A dispenser's tower runs back and forth at 330 mm/s with a head on its front. This is the tower's right wall. Datum: the tower's front face and the top of its foot; y rearward, z up.

1. Front: it butts against a 6 mm plate, with M3 screws at z = 15, 90 and 160.
2. Below: it stands on a foot that ends at y = 92, with M3 screws at y = 20 and 80.
3. Rear and top: a 1.5 mm cover, outside at y = 122 and z = 175 with a bend of 4 mm outer radius between them, starts at z = 25, with M3 screws at z = 40 and 84.
4. Screws on all edges lie 4 mm in from the outer face.
5. Outside, a cable clip takes an M3 screw at y = 50, z = 18.
6. The head and its load weigh 1.8 kg, up to 178 mm ahead of the front face. The lift drive pushes with 120 N at most.
7. Keep it under 350 g.

Yearly need: 100.

Screws enter this wall through three edges, and that sets its thickness: 8 mm leaves 2.5 mm of metal on each side of an M3 thread. A solid 8 mm plate of this outline weighs about 420 g, over the limit, and all of it has to be accelerated.

So two pockets, 5 mm deep, are milled from the inside. They take out about 150 g and leave a 3 mm web. Rims 12 mm wide at front and rear keep full thickness for the edge threads, and a 16 mm rib crosses between the pockets. The wall is shallowest at its foot, 86 mm with the middle at y = 49, so the head's forces act up to 178 + 49 = 227 mm ahead of that middle. The head's weight makes a moment of 18 N × 227 mm = 4.1 N m there. If the head runs onto an obstacle, the lift drive makes it 120 N × 227 mm = 27 N m. One wall alone would see 27,200 N mm / (8 × 86² / 6 mm³) = 2.8 MPa in bending, and 6061-T6 yields at 240 MPa or more.

The lower rear corner slants from the foot's end to the cover's lower edge. The clip's thread sits below the pockets, in the full 8 mm. The part is 6061, milled in two set-ups, with its edge holes drilled in a jig.

The model, in FreeCAD:

```python
"""Tower right."""

import FreeCAD as App
import Part
from FreeCAD import Vector

DOWN = Vector(0, 0, -1)
RIGHT = Vector(1, 0, 0)
FRONT = Vector(0, -1, 0)
BACK = Vector(0, 1, 0)
PITCH = {2: 0.4, 2.5: 0.45, 3: 0.5, 4: 0.7, 5: 0.8}
TOWER_H = 175
TOWER_DEPTH = 122
TOWER_R = 4
SPINE_T, TOWER_SIDE_T, TOWER_WEB, COVER_T, SLANT = 6, 8, 3, 1.5, (92, 25)
SIDE_FOOT_SCREWS = (20, 80)
SIDE_SPINE_SCREWS = (15, 90, 160)
COVER_SCREWS = (40, 84)
DRUM_AT = (43, 119)
SIDE_CLIP_AT = (50, 18)


def on_x(x, points):
    return [(x, y, z) for y, z in points]


def block(x, y, z, r):
    """A box between limits, with its edges along X rounded."""
    (x0, x1), (y0, y1), (z0, z1) = x, y, z
    solid = Part.makeBox(x1 - x0, y1 - y0, z1 - z0, Vector(x0, y0, z0))
    return solid.makeFillet(r, [e for e in solid.Edges if e.BoundBox.XLength > 1])


def hole(shape, points, way, d, depth):
    for p in points:
        shape = shape.cut(Part.makeCylinder(d / 2, depth, Vector(*p), way * -1))
    return shape


def tapped(shape, points, way, m, depth):
    """A blind thread, drilled two pitches deeper."""
    shape = hole(shape, points, way, m, depth)
    return hole(shape, points, way, m - PITCH[m], depth + 2 * PITCH[m])


rear, top, mid, inner = TOWER_DEPTH - COVER_T, TOWER_H - COVER_T, -TOWER_SIDE_T / 2, -TOWER_SIDE_T

points = [(SPINE_T, 0), (SLANT[0], 0), (rear, SLANT[1]), (rear, top), (SPINE_T, top)]
outline = Part.makePolygon([Vector(*p) for p in on_x(0, points + points[:1])])
side = Part.Face(outline).extrude(Vector(inner, 0, 0))
corner = max(side.Edges, key=lambda e: e.CenterOfMass.y + e.CenterOfMass.z)
side = side.makeFillet(TOWER_R - COVER_T + 0.5, [corner])

for z in ((28, DRUM_AT[1] - 8), (DRUM_AT[1] + 8, top - 8)):  # lightening pockets
    side = side.cut(block((inner, -TOWER_WEB), (SPINE_T + 12, rear - 12), z, 5.5))
side = tapped(side, [(mid, y, 0) for y in SIDE_FOOT_SCREWS], DOWN, 3, 7.5)
side = tapped(side, [(mid, SPINE_T, z) for z in SIDE_SPINE_SCREWS], FRONT, 3, 6.5)
side = tapped(side, [(mid, rear, z) for z in COVER_SCREWS], BACK, 3, 6)
side = hole(side, on_x(0, [SIDE_CLIP_AT]), RIGHT, 3, TOWER_SIDE_T)

result = side
Part.show(result)
```
